- Hinge pin for the ends of two electric lifting actuators in a floor scrubber; four in each machine, 1,200 a year.
- Each actuator end is a round fork, 28 mm across, with a 6.4 mm slot and 10.2 mm cross holes.
- Three of the forks hold a 6 mm steel lug with a 10.2 mm hole. The fourth holds the loop of a wire rope.
- Load: up to 2,200 N across the pin, with a small swing on every lift.
- No grease; detergent spray.
- It must come out for service with hand tools, and nothing may stand out more than 6 mm beyond the fork on either side.

The holes settle the diameter, 10 mm. Shear is no issue: 2,200 / (2 x 78.5) = 14 MPa. Bending, taken over the whole 28 mm fork, is 2,200 x 28 / 8 / 98 = 79 MPa.

Wear decides the material. The pin rubs dry in a 6 mm lug, at 2,200 / (10 x 6) = 37 MPa, in spray. Stainless 420 can be hardened, here to 45 HRC, and resists the detergent once passivated; 304 can't be hardened by heat.

It is turned from bright bar with a groove for an E-clip near each end, 8 mm in diameter and 1.1 wide. The grooves start 14.2 mm from the middle, which leaves 0.2 mm beyond the fork on each side. The total length is 38.4 mm, so each end stands out 5.2 mm. Both ends are chamfered by 1 mm to find the holes.

CAD program (OpenSCAD, mm):

```openscad
// Actuator pin.

$fn = 96;

CLIP = [8, 16, 1];  // DIN 6799 for a 10 mm shaft: groove, outside, thickness

EYE_GRIP = 14.2;
d = 10;
half = EYE_GRIP;

r = d / 2;
groove = CLIP[0] / 2;
w = CLIP[2] + 0.1;
end = [
    [r, half], [groove, half], [groove, half + w], [r, half + w],
    [r, half + 4], [r - 1, half + 5], [0, half + 5]
];

// A solid of revolution about z from [radius, z] points.
module turned(profile) {
    rotate_extrude()
        polygon(profile);
}

turned(concat([for (i = [len(end) - 1 : -1 : 0]) [end[i][0], -end[i][1]]], end));
```
